Two small servo motors lie across the root of a robot's forearm, each driving a toothed belt toward the wrist. One mount should serve both. It has to let the motor shift 1.5 mm either way along the forearm, to tension the belt.

Origin on the motor's axis, x along the forearm, y up. The motor body is 40 mm square, with a spigot 30 across and 2.5 high and two 4.5 mm holes on a 46 mm circle, at 45° and 225°; its screws come from the motor's back. It hangs inward through an opening 46 by 44 mm. The flat ledge round that opening spans x ±29 and y from −50 to +22, with 6 mm corners, and has M4 threads at (−19, −32), (0, −42) and (19, −32).

The motor weighs 0.75 kg, and the belt pulls with up to 65 N plus pretension, 24 mm out from the motor's face. Sealed room. 1,000 a year.

The ledge has room for screws only below the motor, so the plate hangs the motor from its upper part and is held by three M4 screws underneath. They form a triangle 38 mm wide and 10 high, which resists turning under the belt's pull.

It is laser-cut from 4 mm S235 and zinc plated. That thickness gives the two M4 motor screws one diameter of thread, tapped in the plate itself, so there are no loose nuts to hold. A 30.4 mm hole takes the spigot.

The slots are 7.5 by 4.5 mm, all along x, for the 1.5 mm either way. The outline is 54 by 70 mm with 6 mm corners: at the end of its travel it reaches 28.5 of the ledge's 29 mm, and it has 1 mm to spare above and below.

The slots and the outline are symmetrical left to right, so the same piece serves both sides.

The model, in FreeCAD:

```python
"""Wrist motor plate."""

import math
import FreeCAD as App
import Part
from FreeCAD import Vector

Z = Vector(0, 0, 1)


def slot(length, width, centre, height):
    """A slot along x, with its overall length."""
    x, y = centre
    r = width / 2
    h = length / 2 - r
    a, b = Vector(x - h, y - r, 0), Vector(x + h, y - r, 0)
    c, d = Vector(x + h, y + r, 0), Vector(x - h, y + r, 0)
    edges = [
        Part.LineSegment(a, b).toShape(),
        Part.Arc(b, Vector(x + h + r, y, 0), c).toShape(),
        Part.LineSegment(c, d).toShape(),
        Part.Arc(d, Vector(x - h - r, y, 0), a).toShape(),
    ]
    return Part.Face(Part.Wire(edges)).extrude(Z * height)


def polar(radius, degrees):
    return radius * math.cos(math.radians(degrees)), radius * math.sin(math.radians(degrees))


def ring(z, circle, count, start=0):
    """The points of a bolt circle about the z axis."""
    return [Vector(*polar(circle / 2, start + 360 * k / count), z) for k in range(count)]


# AC servo motor 40 frame, axes 5 and 6
MOTOR_SPIGOT = 30
MOTOR_CIRCLE = 46
MOTOR_SCREW = 4
PLATE_THICKNESS = 4
PLATE_SLOTS = [(-19, -32), (0, -42), (19, -32)]


def wrist_plate_blank():
    plate = Part.makeBox(54, 70, PLATE_THICKNESS, Vector(-27, -49, 0))
    corners = [e for e in plate.Edges if abs(e.BoundBox.ZLength - PLATE_THICKNESS) < 0.01]
    plate = plate.makeFillet(6, corners)
    cuts = [Part.makeCylinder((MOTOR_SPIGOT + 0.4) / 2, PLATE_THICKNESS)]
    cuts += [slot(7.5, 4.5, centre, PLATE_THICKNESS) for centre in PLATE_SLOTS]
    return plate.cut(cuts)


screw_holes = [Part.makeCylinder(MOTOR_SCREW / 2, PLATE_THICKNESS, p) for p in ring(0, MOTOR_CIRCLE, 2, 45)]

result = wrist_plate_blank().cut(screw_holes)
Part.show(result)
```
